- Task: join two 25.4 mm square slotted rails that meet at a right angle with their faces flush. Eight such corners in a robot's bench stand, sixteen a year.
- Datum: the point on the common face where the rails' centrelines cross.
- The through rail offers M6 threads at 0, 25.4 and 50.8 mm along its centreline.
- The butting rail offers M6 threads at 25.4 and 50.8 mm along its own.
- At some corners a bar clamp's pad presses on the screw heads.
- Load in the plane of the joint: 34 N m, before any brace takes its share. Braces take the loads across that plane. All these loads reverse with each stroke of the arm.
- Hands and cables pass close by. Indoor use.

Everything happens in one plane, so a flat plate does the job: 3 mm 6061-T6, cut by laser with its five 6.6 mm holes, then tumbled and anodised. It needs no bend and no tool of its own.

Each leg is 76.2 mm long over the outside and 25.4 mm wide at its end, so the plate stays within the rails there. Between the legs I leave the metal in as a sloping web instead of cutting an L. At the first hole of a leg the plate is then 63.5 mm deep. With the hole taken out, 34 N m gives about 21 MPa.

The plate is symmetrical about its diagonal, so one shape serves left and right corners. Its outline has 1.5 mm corner radii, and tumbling takes the burr off the edges for hands and cables.

CAD program (build123d, mm):

```python
"""Corner plate."""

from build123d import *

CLEAR = {2: 2.4, 2.5: 2.9, 3: 3.4, 4: 4.5, 5: 5.5, 6: 6.6}
RAIL = 25.4
HALF = RAIL / 2
PLATE_T, PLATE_CORNER = 3, 1.5
CORNER_HOLES = [(0, 0), (RAIL, 0), (2 * RAIL, 0), (0, RAIL), (0, 2 * RAIL)]
corners = [(-1, -1), (5, -1), (5, 1), (1, 5), (-1, 5)]
holes = CORNER_HOLES

with BuildPart() as part:
    with BuildSketch() as outline:
        Polygon(*[(x * HALF, y * HALF) for x, y in corners], align=None)
        fillet(outline.vertices(), PLATE_CORNER)
        with Locations(*holes):
            Circle(CLEAR[6] / 2, mode=Mode.SUBTRACT)
    extrude(amount=PLATE_T)

result = part.part
```
